Hold a small depth camera behind the front panel of a robot so that it watches the floor.

The panel offers two bosses, 60 mm apart, with flat ends facing rearward and pilot holes for 2.9 mm screws. Take the middle between these ends as the datum, x rearward, z up. The centre of the camera's flat back must lie at x −7.4, z 26.8, and the camera looks forward and 50 degrees below the horizon. Its body is 80 mm long, 16 high and 18 deep, weighs 55 g, and has two M3 threads in its back, 45 mm apart across the robot.

Floor joints shake it with up to 5 g. Dry indoor air. We build 1,500 robots a year with one camera of this kind each.

Two flat faces at a fixed angle are all that is needed: one upright on the bosses, one square to the camera's view. A single 50 degree bend in 2 mm sheet joins them.

At 5 g the camera pulls with only 2.7 N, so strength does not matter; the angle must simply stay. A strip 74 mm wide over the whole length is stiff enough for that and keeps 7 mm from the boss holes' centres to the ends. The centres of the camera's holes stay almost 9 mm from the start of the bend, so the screw heads sit flat.

I use 5052 aluminium, which bends well and needs no coat indoors. It is cut on the laser, bent and tumbled. All four holes are 3.4 mm: clearance for the M3 screws, and a little more for the 2.9 mm ones, which lets the bracket settle on two moulded bosses.

CAD program (OpenSCAD, mm):

```openscad
// Camera bracket. It holds the floor camera by its back, tilted.
// The origin is the robot's, on the floor under its drive axle; the brief's datum, between the boss ends, lies at (-328.5, 0, 630). x points rearward and z up in both.

$fn = 96;
eps = 0.01;

LEFT = -1;
RIGHT = 1;
SIDES = [LEFT, RIGHT];
EYE = [18, 80, 16];
FLOOR_EYE = [-347.5, 0, 643];
FLOOR_EYE_TILT = 50;
FLOOR_EYE_SCREWS = 22.5;
EYE_BOSSES = [-328.5, 30, 630];
CLEAR_3 = 3.4;
SHEET = 2;

function arc(centre, r, from, to, steps = 24) =
    [for (i = [0:steps]) let (a = from + (to - from) * i / steps) centre + r * [cos(a), sin(a)]];

// The side view's points are [x, z].
astern = [cos(FLOOR_EYE_TILT), sin(FLOOR_EYE_TILT)];  // out of the camera's back
down = [sin(FLOOR_EYE_TILT), -cos(FLOOR_EYE_TILT)];   // along the tilted sheet
back = [FLOOR_EYE[0], FLOOR_EYE[2]] + astern * (EYE[0] + SHEET / 2);
x = EYE_BOSSES[0];
y = EYE_BOSSES[1];
z = EYE_BOSSES[2];
top = back - down * 7;
knee = back + down * ((x + SHEET / 2 - back[0]) / down[0]);

// Bent sheet: the bend has one thickness' radius inside.
module side_view() {
    middle = 1.5 * SHEET;
    bend = knee - middle * [1, tan(FLOOR_EYE_TILT / 2)];
    polygon(concat(
        [top + astern * SHEET / 2],
        arc(bend, 2 * SHEET, FLOOR_EYE_TILT, 0),
        [[x + SHEET, z - 7], [x, z - 7]],
        arc(bend, SHEET, 0, FLOOR_EYE_TILT),
        [top - astern * SHEET / 2]
    ));
}

module bore() {
    translate([0, 0, -eps])
        cylinder(d = CLEAR_3, h = SHEET + 2 * eps);
}

module floor_eye_screws() {
    translate(FLOOR_EYE)
        rotate([0, 90 - FLOOR_EYE_TILT, 0])
            for (s = SIDES)
                translate([0, s * FLOOR_EYE_SCREWS, EYE[0]])
                    bore();
}

module eye_bosses() {
    for (s = SIDES)
        translate([x, s * y, z])
            rotate([0, 90, 0])
                bore();
}

module bracket() {
    difference() {
        rotate([90, 0, 0])
            linear_extrude(height = 2 * (y + 7), center = true)
                side_view();
        floor_eye_screws();
        eye_bosses();
    }
}

bracket();
```
